When a flange is folded up, the thrust pushes the machine's 2 m long clamping beam backward with 90 kN along its length, and this part braces the beam's middle from behind by pulling against its two ends. It runs between two lugs 25 mm thick, with 21 mm holes 810 mm to each side of the middle, and round the back of a post whose seat is 38 mm wide and lies 210 mm off the line through the holes, 117 mm to the rear and 174 mm down, in a notch 24 mm wide; the lugs stand square to the pull. The tension must be adjustable from both ends with a spanner, since it sets how much of the thrust is taken here, and the yearly need is 150.

Tension between three points suits a round rod, bent once in the middle and drawn tight by nuts behind the lugs. A 20 mm bar of S355 passes the 21 mm holes and takes M20 threads at both ends, so no ends have to be welded on.

The positions of seat and lugs set each leg at 15.6 degrees, a bend of 31 degrees in all. A pull of 40 kN presses the post toward the line of the lugs with 2 × 40 × sin 15.6° = 21.5 kN, 12 kN of it forward, and puts 40,000 N / 245 mm² = 163 MPa in the thread. The share of the thrust that it really takes is still to be tested.

The bend has a radius of 60 mm on the centre line, and the rod bears on both ends of the post's seat. Each end runs 45 mm past the middle of its lug: 12.5 mm of lug, 18 mm of nut and 14.5 mm to spare.

CAD program (FreeCAD, mm):

```python
"""Beam tie rod, drawn lying flat.

The origin is midway between the holes of the lugs, and x runs along the line through them.
-Y points to the post's seat: in the machine, to the rear and down.
"""

from math import atan2, cos, degrees, hypot, radians, sin, tan

import FreeCAD as App
import Part
from FreeCAD import Vector


def sind(a):
    return sin(radians(a))


def cosd(a):
    return cos(radians(a))


def tand(a):
    return tan(radians(a))


TIE_D = 20
TIE_BEND = 60
TIE_X = 810
TIE_TAIL = 45
TIE_PITCH = 14
BEAM_TIE_YAW = 7


def tie_shape(yaw):
    """A tie rod's half angle, the tilt of its plane, and how far its bend lies from the line of its lugs."""
    run, lift = TIE_X * tand(yaw), TIE_X / cosd(yaw) * tand(TIE_PITCH)
    angle = degrees(atan2(hypot(run, lift), TIE_X))
    return angle, degrees(atan2(lift, run)), hypot(run, lift) - TIE_BEND * (1 / cosd(angle) - 1)


yaw = BEAM_TIE_YAW

angle = tie_shape(yaw)[0]
x, y = TIE_X + TIE_TAIL * cosd(angle), TIE_TAIL * sind(angle)

# Round section where the left leg runs into the bend
centre = Vector(0, TIE_BEND / cosd(angle) - TIE_X * tand(angle), 0)
start = centre + Vector(-TIE_BEND * sind(angle), -TIE_BEND * cosd(angle), 0)
circle = Part.makeCircle(TIE_D / 2, start, Vector(cosd(angle), -sind(angle), 0))
section = Part.Face(Part.Wire(circle))

bend = section.revolve(centre, Vector(0, 0, 1), 2 * angle)
left = section.extrude(Vector(-x, y, 0) - start)
right = left.mirror(Vector(0, 0, 0), Vector(1, 0, 0))

result = bend.multiFuse([left, right]).removeSplitter()
Part.show(result)
```
